- Takes the push of three steering cylinders and passes it to a shield's round shell.
- Datum: its front face, on the axis. It sits in a rolled can with a bore of 1,444 mm that may be slightly oval.
- The cylinders stand at 0°, 120° and 240°, 560 mm from the axis. Each pushes with 770 kN, and pulls with 377 kN, through two lugs, 50 mm thick with a 62 mm gap and feet 190 mm long in the radial direction.
- Behind each lug stands a 50 mm gusset, 400 mm long, that joins the can.
- On the front face a joint sleeve is attached, from radius 672 to 712.
- Hoses, cables and a gearbox of 280 mm radius pass through the middle.
- An M12 earth bolt is needed in the rear face, at radius 680 and -72°. Angles run clockwise as seen from the front. Six a year.

Hoses want a large opening, while the lugs want steel as far in as radius 465. So the opening has a radius of 640, and three pads, 240 wide, reach in to 455. Fillets of 40 ease their roots.

The ring is flame-cut from 80 mm S355. A pad alone would have little in reserve: 770 kN at 80 from its root bends a 240 × 80 section to 241 MPa, at every full push. Each lug therefore stands straight in front of its gusset, and the push passes through the plate in compression. A pull of 377 kN stretches the plate through its thickness instead, with 20 MPa over the feet of two lugs. That is little, but the welds must carry it, and the plate must be free of laminations there.

An oval can would jam a close-fitting disc. The rim clears the bore by 1.5, and three nibs between the pads, dressed to fit, centre it. Milled bevels on both edges, 5.5 on the rim and 6.8 on the nibs, lead it in and take the welds.

Four 16 mm holes bolt ring and sleeve down for machining, and an M12 thread takes the earth bolt.

The model, in OpenSCAD:

```openscad
// Thrust ring.

$fn = 96;
RING_FN = 360;  // facets of the large radii
eps = 0.01;

WELD_GAP = 0.2;
SHELL_R = 762;
SHELL_WALL = 40;
BORE_R = SHELL_R - SHELL_WALL;
// a ring clears the ovality of its rolled can; its bevels, measured from the bore, lead it in and take the welds
RING_GAP = 1.5;
RING_BEVEL = 7;
// three nibs, dressed to the can's girth, centre a ring even in an oval can
NIB_R = 60;
NIB_CLOCKS = [60, 180, 300];
CYLINDER_CLOCKS = [0, 120, 240];
// four holes through the ring and along the joint sleeve's wall bolt both down for machining
SPIGOT_HOLD_R = 688;
SPIGOT_HOLD_D = 16;
THRUST_RING_T = 80;
THRUST_OPENING_R = 640;
PAD_R = 455;
PAD_W = 240;
PAD_CORNER_R = 30;
OPENING_CORNER_R = 40;
// the bolts of the earth strap that crosses the steering joint
BOND_CLOCK = -72;
BOND_R = 680;
BOND_D = 12;
BOND_DRILL_D = 10.3;
BOND_PITCH = 1.75;
BOND_THREAD = 26;

// A tapped hole, down from z = 0, drilled three pitches deeper than its thread.
module tapped(d, drill_d, length, pitch) {
    r = drill_d / 2;
    depth = length + 3 * pitch;
    rotate_extrude()
        polygon([
            [0, eps],
            [d / 2, eps],
            [d / 2, -length],
            [r, -length],
            [r, -depth],
            [0, -depth - r * tan(31)]
        ]);
}

// The outline of a plate that is welded into the bore.
module nibbed() {
    circle(BORE_R - RING_GAP, $fn = RING_FN);
    for (clock = NIB_CLOCKS)
        rotate(clock)
            translate([BORE_R - WELD_GAP - NIB_R, 0])
                circle(NIB_R);
}

module pad() {
    offset(r = PAD_CORNER_R)
        square([2 * PAD_W - 2 * PAD_CORNER_R, PAD_W - 2 * PAD_CORNER_R], center = true);
}

module opening() {
    offset(r = OPENING_CORNER_R)
        offset(delta = -OPENING_CORNER_R)
            difference() {
                circle(THRUST_OPENING_R, $fn = RING_FN);
                for (clock = CYLINDER_CLOCKS)
                    rotate(clock)
                        translate([PAD_R + PAD_W, 0])
                            pad();
            }
}

module thrust_ring_sketch() {
    difference() {
        nibbed();
        opening();
    }
}

// The bore's disc with both rims bevelled.
module bevelled_disc() {
    rotate_extrude($fn = RING_FN)
        polygon([
            [0, 0],
            [BORE_R - RING_BEVEL, 0],
            [BORE_R, RING_BEVEL],
            [BORE_R, THRUST_RING_T - RING_BEVEL],
            [BORE_R - RING_BEVEL, THRUST_RING_T],
            [0, THRUST_RING_T]
        ]);
}

module thrust_ring_holes() {
    for (k = [0:3])
        rotate(50 + 90 * k)
            translate([SPIGOT_HOLD_R, 0, -2])
                cylinder(d = SPIGOT_HOLD_D, h = THRUST_RING_T + 4);
    rotate(BOND_CLOCK)
        translate([BOND_R, 0, THRUST_RING_T])
            tapped(BOND_D, BOND_DRILL_D, BOND_THREAD, BOND_PITCH);
}

difference() {
    intersection() {
        linear_extrude(THRUST_RING_T)
            thrust_ring_sketch();
        bevelled_disc();
    }
    thrust_ring_holes();
}
```
